- Drives a 2 kg surface drone, ahead and astern alike, with about 3 N of thrust at 3,000 rpm. The helix must be right-handed.
- Datum: the closed end face of the motor's rotating bell, z positive toward the bell's open end.
- Bell: Ø19 mm, 14.7 mm long. Its end face has two M2 threads, 3.1 mm deep, at 5.5 mm either side of the axis. A shaft head Ø3.9 mm stands 0.9 mm out of that face.
- Fixed duct round it, from z = 1 to 24 mm, with a bore of Ø45 mm. The fixed motor mount, Ø22 mm, begins at z = 17 mm.
- Torque: 0.02 N m running, 0.04 N m peak.
- Works submerged in fresh water with weed and grit.
- 20,000 a year.

Equal thrust both ways rules out a cambered blade. Each of the three blades has a lens section, the same from either side, on a constant pitch of 45 mm. The tips run at 21.6 mm radius, 0.9 mm inside the duct.

With 1 N a blade acting some 6 mm outside the hub, a root 12 mm long and 1.6 mm thick sees about 2 MPa. Polycarbonate carries that easily and takes knocks from grit. One blade covers about 50° of the circle, so the three never overlap and leave a two-plate mould free to open along the axis. The hub must let it open too. If it tapered toward the spinner all the way from z = 12.8 mm, its radius over each blade, where only the mould's half on the mount's side can reach, would be up to 0.08 mm less, which would catch that half. So the hub runs straight at Ø22.6 mm from z = 5.2 to 12.8 mm, just past both edges of the blades, and tapers only outside that length. These 7.6 mm have no draft, so the mould is polished there along its pull.

The hub is a sleeve over the bell, Ø22.6 mm outside. Its bore tapers from 19.4 to 19.1 mm, so it slides on freely and centres at the closed end. It stops 0.8 mm short of the motor mount. Two M2 screws in deep Ø4.8 mm wells clamp two seats, 2 mm thick, on to the bell, and a hollow between them clears the shaft's head. A rounded spinner closes the flow behind.

The model, in FreeCAD:

```python
"""Right propeller. Here z = 0 lies 12.5 mm from the bell's closed end face, toward its open end; the brief counts from that face."""

import math
import FreeCAD as App
import Part
from FreeCAD import Vector

DRAFT = 1
SIDES = (1, -1)
CLEAR = {1.7: 2, 2: 2.3, 2.5: 2.9}
HUB_R = 11
HUB_BACK = 4.5
BELL_D = 19
BELL_END = -12.5
BLADES, BLADE_Z, BLADE_RISE, PITCH, TIP_R, SPINNER_TIP, SPINNER_PIT, PROPELLER_SCREWS = 3, -3.5, 3.3, 45, 21.6, -27, 0.9, [(0, s * 5.5) for s in SIDES]
ORIGIN = ((0, 0),)
AXIS = Vector(0, 0, 1)


def tan(degrees):
    return math.tan(math.radians(degrees))


def peg(d, z0, z1, at=ORIGIN, draft=0):
    """Round pegs or holes from z0 to z1: d across at z0, and narrower toward z1 by the draft."""
    long, way = abs(z1 - z0), Vector(0, 0, math.copysign(1, z1 - z0))
    feet = [Vector(x, y, z0) for x, y in at]
    if draft:
        return [Part.makeCone(d / 2, d / 2 - long * tan(draft), long, p, way) for p in feet]
    return [Part.makeCylinder(d / 2, long, p, way) for p in feet]


def turned(points):
    """A profile of (radius, z) revolved about Z."""
    outline = Part.makePolygon([Vector(x, 0, z) for x, z in points + points[:1]])
    return Part.Face(outline).revolve(Vector(0, 0, 0), AXIS, 360)


def bullet(r, base, tip, belly):
    """A round nose from radius r at z = base to its tip."""
    start, end = Vector(r, 0, base), Vector(0.8, 0, tip)
    arc = Part.Arc(start, Vector(r * belly, 0, base + (tip - base) * belly), end).toShape()
    lines = Part.makePolygon([end, Vector(0, 0, tip), Vector(0, 0, base), start])
    return Part.Face(Part.Wire([arc] + lines.Edges)).revolve(Vector(0, 0, 0), AXIS, 360)


BLADE_STATIONS = ((9.3, 1.7), (13.5, 1.5), (18, 1.3), (22, 1.1))  # radius, thickness


def blade_chord(r, hand):
    """Half the chord at radius r, across and along the axis."""
    return hand * 2 * math.pi * r * BLADE_RISE / PITCH, BLADE_RISE


def blade(hand):
    sections = []
    for r, thick in BLADE_STATIONS:
        (c, h), land = blade_chord(r, hand), 0.45
        bulge = thick / 2 * math.hypot(c, h) / abs(c)
        at = lambda t, up: Vector(r, t * c, BLADE_Z + t * h + up)
        sections.append(Part.Wire([
            Part.Arc(at(-1, land), at(0, bulge), at(1, land)).toShape(),
            Part.makeLine(at(1, land), at(1, -land)),
            Part.Arc(at(1, -land), at(0, -bulge), at(-1, -land)).toShape(),
            Part.makeLine(at(-1, -land), at(-1, land)),
        ]))
    loft = Part.makeLoft(sections, True, False, False, 8)
    # half a turn keeps the cylinder's seam off the blade's tip
    return loft.common(peg(2 * TIP_R, -10, 3)[0].rotated(Vector(0, 0, 0), AXIS, 180))


hand = 1

r, mouth, waist = HUB_R + 0.3, HUB_BACK - 0.8, BLADE_Z + BLADE_RISE + 0.5
foot = BLADE_Z - BLADE_RISE - 0.5  # from waist to foot the hub is straight, so that neither half of the mould catches on it beside the blades

nose = bullet(r - 2.2, BELL_END, SPINNER_TIP + 2, 0.66)
nose = nose.cut(peg(7.4, SPINNER_TIP, BELL_END, PROPELLER_SCREWS, DRAFT))
nose = nose.fuse(peg(4.2, BELL_END, SPINNER_TIP + 3, draft=DRAFT))
room = peg(BELL_D + 0.4, mouth, BELL_END, draft=0.5)[0].fuse(nose).removeSplitter()

p = turned([(0, mouth), (r - 0.1, mouth), (r, waist), (r, foot), (r - 0.15, BELL_END), (0, BELL_END)])
p = p.fuse(bullet(r - 0.15, BELL_END, SPINNER_TIP, 0.66))
p = p.fuse([blade(hand).rotated(Vector(0, 0, 0), AXIS, 360 * k / BLADES + 30) for k in range(BLADES)])
p = p.cut(room)
p = p.cut(peg(3, SPINNER_TIP, SPINNER_TIP + SPINNER_PIT, draft=DRAFT))
p = p.cut(peg(4.8, SPINNER_TIP, BELL_END - 2, PROPELLER_SCREWS, DRAFT))
p = p.cut(peg(CLEAR[2], BELL_END - 2, BELL_END, PROPELLER_SCREWS))

result = p.removeSplitter()
Part.show(result)
```
